A pluggable optical module needs the belly half of its case. In mm: x from the nose's shoulder toward the contacts, y from the centre line, z from the seam.

Requirements:
- Body 18.35 wide, belly face at z 4.25; nose up to z 5.85.
- Cage: stop at x 48.2; two tabs at x 18.6, outside y 8.4, take 62.5 N of cord pull from it.
- The board lies from z 1 to 2, with edges at y 6.6, bare outside y 6.2. It narrows to y 5.55 from x 43.45 to 47.05 and is wide again at 48.3. Its plugging force ends here.
- Optical units give off 2.8 W at z 3.9, x -14.1 to -3.6.
- A converter heats the board at x 32, over 10 x 5.
- A processor's thermal pad at x 19.6 presses the board toward the belly.
- Port block: in the case from x -25.2 to -19.3, y ±6.8, up to z 5.2. Its lugs reach y 7.7 and z 4.55, from x -25.2 to -21.5 and from -20.3 to -19.3; the rear ones bring the cord pull. A shield gasket goes round its spigot, which is y ±6.5, up to z 4.15, and ends at x -17.7. The receptacles' flanges lie behind that to x -17.1, out to y 5.7 and up to z 4.23.
- Latch slider: on each side an arm 0.5 thick, up to z 2.35, runs at y 8.65 to 9.15. Behind x 13.1 it dips to y 7.9 to 8.4, under the cage's tab; past x 18.1 it is a wedge up to z 1, which ends at x 21.6. It slides 1.6 toward -x.
- Two shield gaskets, 13 long and 0.4 wide, lie in the seam round x -10.25, y ±6.63, squeezed from 1 to 0.8 high.
- M1.6 screws: two rise from the shell at x -2.2, y ±7, ending at z 3.2; two go down at x 45.3, y ±7.3.
- 50,000 a year.

Thin walls, many small pockets and 50,000 a year call for zinc die casting, nickel plated. The part draws straight off the seam side.

The belly leaves 2.25 mm over the board, so the roof is 0.9 mm and the room under it 1.35. Three pairs of ledges come down to z 2 and bear only on the board's bare margins, 0.4 mm wide.

Two legs run back to x 48.2 and meet the cage's stop. The board's narrow waist passes between them, so its wide shoulder pushes on the legs when the module is plugged in. The screw bosses just ahead hold it the other way.

Over the optical units the room ends at z 4.5, which leaves 0.6 mm for a pad. A land at z 3.25 does the same for the converter, with 1.25 mm. The nose holes are tapped 3.75 mm deep, so the screws engage 3.2 mm, or 2 diameters. The latch pockets end in square shoulders at x 18.6.

The part in FreeCAD (millimetres):

```python
"""Cover."""

from math import cos, radians, sin, tan
import FreeCAD as App
import Part
from FreeCAD import Vector

HALF_W, HALF_H, TIP_X = 18.35 / 2, 8.5 / 2, 58.3  # QSFP-DD module: section, and shoulder to tip, where lip and card end
LATCH_X, STOP_X = 18.6, 48.2  # QSFP-DD: shoulders for the cage's spring tabs, and for its stop
FACE_X, STEP_X, JOINT_X = -34, -27.3, -25.2  # port face, cover's front edge, port block's shoulders
NOSE_TOP = HALF_H + 1.6
RIM_Z = -2
LEG_X, TONGUE_X, TONGUE_Y, TONGUE_Z = 47, 51.2, 7.3, 3.15
SCOOP_X, SCOOP_L, SCOOP_Y, SCOOP_DEPTH = -6.8, 12.4, 4.4, 0.6
NICK_X, NICKS, NICK_PITCH, NICK_L, NICK_W = -16.5, 5, 3.2, 2.4, 0.45
DRAFT, CORE_DRAFT, SEAT_DRAFT, LEAD_ANGLE = 1, 1.5, 0.5, 15
EDGE_R, CORNER_R, FIT, PLAY, GAP, LEAST_WALL = 0.3, 0.5, 0.05, 0.1, 0.15, 0.6
PORT_Z = -0.9
PORT_DEPTH = 13.7
BLOCK_L = 14.7
TENON_Y = 6.8
SPIGOT_L = 1.6
FLANGE_X = FACE_X + BLOCK_L + SPIGOT_L
BAY_Y = 7.8
RING_Y = 7
FLANGE_Y = 6
OPTICS_Y = 5.75
FLEX_Y = 5.45
ROOM_Y = 6.7
THROAT_Y = 5.7
BAY_H, SILL_H, OPTICS_H = 5.55, 4.75, 5.4
ROOF = 3.35
EAVES = 5.25
BOSS_X = 43.6
WALL_X = 45.9
KEY_T = 1
POST_XS = (2.4, 42.2)
POST_L = 2
WALL_GAP = 0.15
MARGIN_Y = 6.2
STRIP_T = 0.5
STROKE = 1.6
ARM_Y = 8.9
CHANNEL_Y = 8.45
ARM_Z = 2.35
WEDGE_Z = 1
DIP_X = 13.1
DIP = 0.75
ARM_END = 18.1
WEDGE_ANGLE = 23
WEDGE_END = 21.6
DIP_Y = ARM_Y - DIP
POCKET_Y = DIP_Y - STRIP_T / 2  # the arms are toed in and ride on the pockets' floors
SHOULDER_Y = 8.75
BOARD_T = 1
BOARD_Z = 1
GUSSET = 1.25
DSP_X = 19.6
DSP_W = 12
UNIT_X = -14.1
UNIT_L = 10.5
DSP_GAP = 1.25
KERB = 0.8
CONVERTER_PAD_X, CONVERTER_PAD_L, CONVERTER_PAD_W = 32, 10, 5
GASKET_T = 1
SQUEEZED = 0.8
SEAL_R = 0.19
GROOVE_W = 0.55
NOSE_SEAL_X, NOSE_SEAL_Y, NOSE_SEAL_L = -10.25, OPTICS_Y + LEAST_WALL + GROOVE_W / 2, 13
FLANGE_T = 0.6
NECK_X = FLANGE_X + FLANGE_T
SCREW_D = 1.6
SCREW_PITCH = 0.35
HEAD_D = 2.4
CLEAR_D = 1.8
SCREW_X, SCREW_Y, SCREW_Z = 45.3, 7.3, 3.55  # set in from the corners to leave metal round the heads
NOSE_SCREW_X = -2.2
NOSE_SCREW_Y = 7
TAP_DEPTH = 3.75
PILOT_DEPTH = 4.3
SIDES = (-1, 1)
SCREWS = [(SCREW_X, s * SCREW_Y) for s in SIDES]
NOSE_SCREWS = [(NOSE_SCREW_X, s * NOSE_SCREW_Y) for s in SIDES]


def run(height, angle):
    """How far a face that leans by the angle moves over its height."""
    return abs(height) * tan(radians(angle))


def prism(points, along):
    """A polygon, extruded along a vector."""
    return Part.Face(Part.makePolygon(points + points[:1])).extrude(along)


def both_sides(shape):
    """The shape and its mirror image on the other side."""
    return Part.makeCompound([shape, shape.mirror(Vector(0, 0, 0), Vector(0, 1, 0))])


def outline(xs, ys, z, r):
    """A rectangle with corners r at height z."""
    (x0, x1), (y0, y1) = xs, ys
    if not r:
        return Part.makePolygon([Vector(x, y, z) for x, y in ((x0, y0), (x1, y0), (x1, y1), (x0, y1), (x0, y0))])
    corners = ((x1 - r, y0 + r, 270), (x1 - r, y1 - r, 0), (x0 + r, y1 - r, 90), (x0 + r, y0 + r, 180))
    arcs = [Part.makeCircle(r, Vector(x, y, z), Vector(0, 0, 1), a, a + 90) for x, y, a in corners]
    edges = []
    for i, arc in enumerate(arcs):
        edges += [Part.makeLine(arcs[i - 1].Vertexes[-1].Point, arc.Vertexes[0].Point), arc]
    return Part.Wire(edges)


def pad(xs, ys, zs, draft=CORE_DRAFT, r=0, end_r=0):
    """A rectangle with corners r at zs[0], extruded with draft to zs[1], where end_r rounds its top.
    ys: a half width, or (inner, outer) for one on each side."""
    inner, outer = ys if isinstance(ys, tuple) else (-ys, ys)
    inset = run(zs[1] - zs[0], draft)
    start = outline(xs, (inner, outer), zs[0], r)
    end = outline((xs[0] + inset, xs[1] - inset), (inner + inset, outer - inset), zs[1], max(r - inset, 0))
    feature = Part.makeLoft([start, end], True, True)
    if end_r:
        feature = feature.makeFillet(end_r, [e for e in feature.Edges if e.CenterOfMass.z > zs[1] - FIT])
    if isinstance(ys, tuple):
        feature = both_sides(feature)
    return feature


def post(places, d, zs, draft=CORE_DRAFT):
    """Round bosses or holes of diameter d at zs[0], with draft to zs[1]."""
    height = abs(zs[1] - zs[0])
    return Part.makeCompound([
        Part.makeCone(d / 2, d / 2 - run(height, draft), height, Vector(x, y, zs[0]), Vector(0, 0, zs[1] - zs[0]))
        for x, y in places
    ])


front, foot, board_top = JOINT_X + GAP, RIM_Z + GAP, BOARD_Z + BOARD_T
bay, sill, optics = (PORT_Z + h for h in (BAY_H, SILL_H, OPTICS_H))
profile = [(front + PLAY, 0), (LEG_X, 0), (LEG_X + PLAY, foot), (STOP_X - PLAY, foot), (STOP_X, TONGUE_Z), (TONGUE_X, TONGUE_Z),
           (TONGUE_X, HALF_H), (0, HALF_H), (-FIT, NOSE_TOP), (STEP_X, NOSE_TOP), (STEP_X, EAVES), (front, EAVES)]
blank = prism([Vector(x, HALF_W + 1, z) for x, z in profile], Vector(0, -2 * (HALF_W + 1), 0))

# sides with draft
top = NOSE_TOP + 1
low_y, top_y = HALF_W - run(HALF_H - RIM_Z, DRAFT), HALF_W + run(top - HALF_H, DRAFT)
section = [(-low_y, RIM_Z), (low_y, RIM_Z), (top_y, top), (-top_y, top)]
sides = prism([Vector(STEP_X - 1, y, z) for y, z in section], Vector(TONGUE_X - STEP_X + 2, 0, 0))

# slider channels
channel_top = ARM_Z + PLAY
section = [(CHANNEL_Y - run(1, SEAT_DRAFT), -1), (HALF_W + 1, -1), (HALF_W + 1, channel_top),
           (CHANNEL_Y + run(channel_top, SEAT_DRAFT), channel_top)]
channels = both_sides(prism([Vector(FACE_X, y, z) for y, z in section], Vector(DIP_X - FACE_X, 0, 0)))

# long top edges, then the rounded ends of the nose
rounded = blank.makeFillet(
    0.2, [e for e in blank.Edges if e.CenterOfMass.z > NOSE_TOP - FIT and e.BoundBox.YLength > 3]
)
cover = blank.common(sides).cut(channels)
cover = cover.makeFillet(
    EDGE_R, [e for e in cover.Edges if e.CenterOfMass.z > HALF_H - FIT and e.BoundBox.XLength > 3]
)
cover = cover.common(rounded)


# latch pockets, which end in the shoulders that the cage holds
def pocket_outline(z, inset, r):
    """A latch pocket at height z, with its walls moved in by inset and the shoulder's corner rounded by r."""
    x, y = DIP_X - STROKE + inset, POCKET_Y + inset
    angle = radians(WEDGE_ANGLE)
    wedge = Vector(LATCH_X - r * sin(angle), SHOULDER_Y + r * cos(angle), z)
    end = wedge + Vector(run(1, 90 - WEDGE_ANGLE), 1, 0)
    outer = Part.makePolygon([Vector(x, y, z), Vector(x, end.y, z), end, wedge])
    corner = Part.makeCircle(r, Vector(LATCH_X, SHOULDER_Y, z), Vector(0, 0, 1), 90 + WEDGE_ANGLE, 180)
    inner = Part.makePolygon([Vector(LATCH_X - r, SHOULDER_Y, z), Vector(LATCH_X - r, y, z), Vector(x, y, z)])
    return Part.Wire(outer.Edges + [corner] + inner.Edges)


pocket_inset = run(ARM_Z + PLAY, SEAT_DRAFT)
pockets = both_sides(Part.makeLoft(
    [pocket_outline(0, 0, 0.001), pocket_outline(ARM_Z + PLAY, pocket_inset, pocket_inset)], True, True
))
cover = cover.cut(pockets)
cover = cover.cut(pad((ARM_END, WEDGE_END + 0.4), (POCKET_Y, HALF_W + 1), (0, WEDGE_Z + 2 * PLAY), SEAT_DRAFT))

# bay for the port block, with keys in front of its lugs; its gasket's seat, with a lead-in at the seam
key_x = FACE_X + PORT_DEPTH
cover = (
    cover.cut(pad((JOINT_X - 2, FACE_X + BLOCK_L + GAP), BAY_Y, (0, bay), SEAT_DRAFT, GAP))
    .fuse(pad((key_x - KEY_T, key_x), (TENON_Y + PLAY, BAY_Y + 0.3), (bay, 0), SEAT_DRAFT))
    .cut(pad((key_x, FLANGE_X + GAP), RING_Y, (0, bay), SEAT_DRAFT, GAP))
    .cut(pad((key_x + PLAY, FLANGE_X + 2 * PLAY), RING_Y + run(1.2, LEAD_ANGLE), (0, 1.5), LEAD_ANGLE))
)

# rooms for flanges, necks (over a sill that backs the flanges), optics, flexes and board
for xs, y, z in (((key_x, NECK_X + 2 * PLAY), FLANGE_Y, optics), ((key_x, UNIT_X + 2), FLEX_Y, sill),
                 ((UNIT_X - 0.2, UNIT_X + UNIT_L + 0.4), OPTICS_Y, optics), ((UNIT_X, 2), FLEX_Y, ROOF),
                 ((0, BOSS_X), ROOM_Y, ROOF), ((BOSS_X - 2, WALL_X), THROAT_Y, ROOF)):
    cover = cover.cut(pad(xs, y, (0, z), DRAFT, CORNER_R, EDGE_R))

# the tongue's sides, and the card's way out between the legs
cover = (
    cover.cut(pad((STOP_X, TIP_X), (TONGUE_Y, HALF_W + 1), (TONGUE_Z, NOSE_TOP), 0, EDGE_R))
    .cut(pad((BOSS_X, TONGUE_X), THROAT_Y + run(foot, CORE_DRAFT), (foot, board_top + WALL_GAP)))
    .cut(pad((LEG_X - GAP, TONGUE_X), THROAT_Y + GUSSET, (foot, board_top + WALL_GAP)))
)
# the bosses' corners are relieved for the round corners of the board's waist
cover = cover.cut(post([(BOSS_X, s * THROAT_Y) for s in SIDES], 2 * (CORNER_R - GAP), (0, board_top + WALL_GAP)))

# triangular recess, and the row of nicks along the nose's far edge
corners = [(-SCOOP_L / 2, -HALF_W - PLAY), (SCOOP_L / 2, -HALF_W - PLAY), (0, 0.2 - SCOOP_Y)]
triangle = prism([Vector(SCOOP_X + x, y, NOSE_TOP - 1) for x, y in corners], Vector(0, 0, 2))
triangle = triangle.makeFillet(0.6, [e for e in triangle.Edges if e.CenterOfMass.y > 0.2 - SCOOP_Y - FIT])
scoop_start = Vector(SCOOP_X - SCOOP_L / 2, 0, NOSE_TOP + FIT)
scoop_end = Vector(SCOOP_X + SCOOP_L / 2, 0, NOSE_TOP + FIT)
arc = Part.Arc(scoop_start, Vector(SCOOP_X, 0, NOSE_TOP - SCOOP_DEPTH), scoop_end).toShape()
scoop = (
    Part.Face(Part.Wire([arc, Part.makeLine(scoop_end, scoop_start)]))
    .extrude(Vector(0, -(HALF_W + 1), 0))
    .common(triangle)
)
nicks = Part.makeCompound([
    Part.makeBox(NICK_L, 2 * NICK_W, 2 * SCOOP_DEPTH,
                 Vector(NICK_X + (i - (NICKS - 1) / 2) * NICK_PITCH - NICK_L / 2, HALF_W - NICK_W, NOSE_TOP - SCOOP_DEPTH))
    for i in range(NICKS)
])
cover = cover.cut(scoop).cut(nicks)

# room for the port block's roof, and ledges that the processor's pad presses the board against
cover = cover.cut(pad((STEP_X, FACE_X + BLOCK_L + GAP), TENON_Y + PLAY, (PORT_Z + BAY_H, EAVES), DRAFT))
for x, length in ((POST_XS[0], POST_L), (DSP_X, DSP_W), (POST_XS[1], POST_L)):
    cover = cover.fuse(pad((x - length / 2, x + length / 2), (MARGIN_Y, ROOM_Y + 0.3), (ROOF, board_top)))

# land for the converter's pad
reach = CONVERTER_PAD_L / 2 + KERB
cover = cover.fuse(pad((CONVERTER_PAD_X - reach, CONVERTER_PAD_X + reach), CONVERTER_PAD_W / 2 + KERB,
                       (ROOF, board_top + DSP_GAP), r=CORNER_R))

# grooves in the seam for a pair of gaskets
cover = cover.cut(pad((NOSE_SEAL_X - NOSE_SEAL_L / 2 - GAP, NOSE_SEAL_X + NOSE_SEAL_L / 2 + GAP),
                      (NOSE_SEAL_Y - GROOVE_W / 2, NOSE_SEAL_Y + GROOVE_W / 2), (0, SQUEEZED * GASKET_T), DRAFT, SEAL_R))

# screw holes, and tapped holes in the nose
cover = (
    cover.cut(post(SCREWS, HEAD_D + 2 * PLAY, (SCREW_Z, NOSE_TOP), -CORE_DRAFT))
    .cut(post(SCREWS, CLEAR_D, (SCREW_Z, 0), -CORE_DRAFT))
)
for x, y in NOSE_SCREWS:
    cover = cover.cut(Part.makeCylinder(SCREW_D / 2, TAP_DEPTH, Vector(x, y, 0)))
    cover = cover.cut(Part.makeCylinder((SCREW_D - SCREW_PITCH) / 2, PILOT_DEPTH, Vector(x, y, 0)))

result = cover.removeSplitter()
Part.show(result)
```
